A mains plug must not work loose from the back of a control unit, yet a hand must free it without tools. This part turns on the inlet and holds the plug. Datum in mm: the pivot axis, which is horizontal and 6.5 out from the panel.
- Pivot: two pegs of 3.8 diameter, standing 1.25 out from shoulders that are 26 apart.
- Inlet: 24 wide and 19 high, centred on the axis, with its mouth 8 out. Its flange, 28 wide, lies 3.5 behind the axis; the heads of its two screws, 13.5 above and below the axis, reach to 0.2 behind it.
- Plug: as high as the inlet. On top is a lug 1.8 high; its back face is 24 out from the axis.
- Motion: it hangs in front of the panel when unused, lifts above the inlet to let the plug in, then comes down over it.
- The pegs cannot be taken out, and the part is fitted last.
- Room air, wiped with alcohol; 1,500 a year.

The latch has to be its own spring, so it is one piece of 0.5 mm stainless 304, laser cut, bent and tumbled.

Two cheeks, 26 mm apart inside, have 4 mm eyes for the 3.8 mm pegs. Since the pegs are fixed, the cheeks stay open until they are over them and are then squeezed shut.

The web joining them lies 12 mm from the axis. The lug's top is at 9.5 + 1.8 = 11.3 mm, so the web's underside clears it by 0.45 mm.

From the web a 10 mm wide hook drops behind the lug, its inner face 24 mm from the axis. On the way down it must spring about 0.3 mm past the lug's edge. A pull on the plug then presses on the hook's face.

The end of the hook turns back up as a lip about 6 mm long. It guides the hook over the lug and gives the thumb something to lift. The force to free it, an estimated 15 N, is still to be tested.

CAD program (build123d, mm):

```python
"""Inlet latch. spread: how many degrees the cheeks stand open before they are closed over the pegs."""

from build123d import *

T = 1                                       # default sheet of fold; the latch is LATCH_T thick. Every bend's inside radius is one thickness
INLET_NOSE = (24, 19, 14.5)
PEG_D = 3.8
PEG_OUT = 6.5
PLUG_LUG = (16, 1.8)                        # on top of the mains plug, which is as high as the inlet: back face from the mouth, height
LATCH_T, LATCH_W, LATCH_WEB, LATCH_DROP, LATCH_EYE, LATCH_LIP_W = 0.5, 26, 12, (8.5, 23), 3.3, 10
CUT = Mode.SUBTRACT


def about(middle, size):
    return middle - size / 2, middle + size / 2


def fold(axis, span, path, t=T):
    """Bent sheet over a span along an axis; path is its middle line in the other two coordinates."""
    plane = {"x": Plane.YZ.offset(span[0]), "y": Plane.XZ.offset(-span[1]), "z": Plane.XY.offset(span[0])}[axis]
    with BuildSketch(plane) as section:
        for side in (Side.LEFT, Side.RIGHT):
            with BuildLine():
                Polyline(*path)
                offset(amount=t / 2, side=side, kind=Kind.INTERSECTION)
            make_face()
        for before, corner in zip(path, path[1:-1]):
            for k, radius in ((1, 2 * t), (0, t)):
                fillet(section.vertices().sort_by_distance(Vector(corner))[:k + 1].sort_by_distance(Vector(before))[k], radius)
    extrude(section.sketch, span[1] - span[0], dir=plane.z_dir)


spread = 0

cheek, (near, far), rim = (LATCH_W + LATCH_T) / 2, LATCH_DROP, LATCH_WEB - 4
hook, tip = INLET_NOSE[2] - PEG_OUT + PLUG_LUG[0] + LATCH_T / 2, INLET_NOSE[1] / 2 + PLUG_LUG[1] - 3.4
left, right = (Plane(Location((k * cheek, 0, LATCH_WEB), (0, -k * spread, 0)) * Pos(Z=-LATCH_WEB) * Plane.YZ.location) for k in (-1, 1))
x, _, z = right.from_local_coords((0, rim))
with BuildPart() as p:
    fold("y", (-far, -near), [(-x, z), (-cheek, LATCH_WEB), (cheek, LATCH_WEB), (x, z)], LATCH_T)
    with BuildSketch(left, right):
        Circle(LATCH_EYE)
        Polygon((-1, -3), (2, 2.5), (-4, rim), (-near, rim + 1), (-far, rim), align=None)
        Circle(PEG_D / 2 + 0.1, mode=CUT)
    extrude(amount=LATCH_T / 2, both=True)
    # the hook springs 0.3 past the edge of the plug's lug, and a pull on the plug draws it further shut; the thumb lip is its lead-in
    lip = Vector(-hook, tip) + Vector(0, 8.5).rotate(Axis.Z, 30)
    fold("x", about(0, LATCH_LIP_W), [(-far, LATCH_WEB), (-hook, LATCH_WEB), (-hook, tip), (lip.X, lip.Y)], LATCH_T)
    for side in about(0, LATCH_LIP_W):
        fillet(p.edges().sort_by_distance((side, lip.X, lip.Y))[0], 2)

result = p.part
```
